- Carries one finger of a small hand that works submerged in culture medium. It sits in the palm and holds the finger's first hinge.
- Datum: the hinge axis, with x running back into the palm.
- Palm socket: 4.1 mm bore from x = 1.3 to 15, then a 3 mm way. A keyway 2.3 mm wide runs along its underside, to 4.2 mm below the axis.
- First link: a 3.8 mm tube with a hinge tongue 1.3 mm wide and 1.1 mm in radius. Its end is bevelled 24° on the palm side and 5° on the back. It must stop at 48° down and 10° up.
- Pin, fixed in the tongue: 3.7 mm long and centred. Shank 0.815 mm; on one side a 1.03 mm head starts 0.65 mm from the middle.
- A film tendon, 1 mm wide, passes 1.2 mm below the axis and pulls up to 10 mN toward the palm.
- Every print is washed and fully cured, and the culture laboratory then seals it all over with 2 µm of parylene C, so that no bare resin meets the medium. The coat is left out of the sizes.
- 15 a year.

The load is tiny, so the hinge and the socket set the shape. Fifteen a year, with a fork and a hollow inside 3.8 mm, suit resin printing; the pivot holes are drilled afterwards, but before the parylene goes on, since the drill would cut through it.

The tube is 3.8 mm outside with 0.6 mm walls, and its rear end seats on the step at x = 15. A 2 mm square key near that end has 0.15 mm of play on each side, so the finger, while centred in its bore, can turn about 2° each way before it is fixed. A twist also pushes the tube against the side of the bore, 0.15 mm away, and then it turns about 4°, so it is set straight by eye as it is fixed.

Two ears leave a 1.7 mm slot, 0.2 mm clear on each side of the tongue. Their holes are 0.9 mm for the shank and 1.1 mm for the head, so the pin enters from one side and turns freely. The tube's end is bevelled 24° on the palm side and 5° on the back. With the link's equal bevels that makes the stops at 48° and 10°.

At the palm end, from x = 13.05 to 15, the bore is filled above the tendon. Only a passage 0.4 mm high remains there, which guides the film.

The model, in OpenSCAD:

```openscad
// Finger root.

$fn = 96;
eps = 0.01;

WALL = 0.6;  // thinnest resin wall
DRILL_STOCK = 0.02;  // drilled and reamed holes are printed so much smaller
LEAD_IN = 0.3;
SMALL_LEAD_IN = 0.15;
FINGER_D = 3.8;
BORE_D = FINGER_D - 2 * WALL;
FAR_EAR_D = 0.9;
NEAR_EAR_D = 1.1;
EAR_R = 1.15;
KNUCKLE_R = 1.35;
FORK_W = 1.7;
GUIDE_Z = -0.9;
KEY = 2;  // square key under each root
BASE_STOP = 48;
PAST_STRAIGHT = 10;
BASE_END = [BASE_STOP / 2, PAST_STRAIGHT / 2];
ROOT = 15;  // length in the palm

// A block between two x and two z, centred on y.
module span(x0, x1, width, z0, z1) {
    translate([x0, -width / 2, z0])
        cube([x1 - x0, width, z1 - z0]);
}

// The bevels of two ends meet as the stops of their joint.
// Over the tendon's tunnel, the bore is filled that far from the rear.
module tube(length, front_end, filled) {
    difference() {
        rotate([0, 90, 0])
            hull() {
                cylinder(d = FINGER_D, h = length - SMALL_LEAD_IN);
                cylinder(d = FINGER_D - 2 * SMALL_LEAD_IN, h = length);
            }

        difference() {
            translate([-eps, 0, 0])
                rotate([0, 90, 0])
                    cylinder(d = BORE_D, h = length + 2 * eps);
            span(length - filled, length + 1, FINGER_D, GUIDE_Z, FINGER_D);
        }

        rotate([90, 0, 0])
            linear_extrude(FINGER_D + 2 * eps, center = true)
                polygon([
                    [-eps, -FINGER_D],
                    [FINGER_D * tan(front_end[0]), -FINGER_D],
                    [0, 0],
                    [FINGER_D * tan(front_end[1]), FINGER_D],
                    [-eps, FINGER_D]
                ]);
    }
}

// Two ears that the hinge pin runs in.
module fork() {
    difference() {
        intersection() {
            rotate([90, 0, 0])
                cylinder(r = EAR_R, h = FINGER_D + 1, center = true);
            rotate([0, 90, 0])
                cylinder(d = FINGER_D, h = FINGER_D, center = true);
        }
        cube([FINGER_D, FORK_W, FINGER_D], center = true);
    }
}

module fork_holes() {
    for (hole = [[NEAR_EAR_D, 90], [FAR_EAR_D, -90]])
        rotate([hole[1], 0, 0])
            cylinder(d = hole[0] - DRILL_STOCK, h = FINGER_D);
}

union() {
    difference() {
        union() {
            tube(ROOT, BASE_END, KNUCKLE_R + WALL);
            fork();
        }
        fork_holes();
    }
    span(ROOT - KEY - LEAD_IN, ROOT - LEAD_IN, KEY, -FINGER_D / 2 - KEY, -BORE_D / 2 - SMALL_LEAD_IN);
}
```
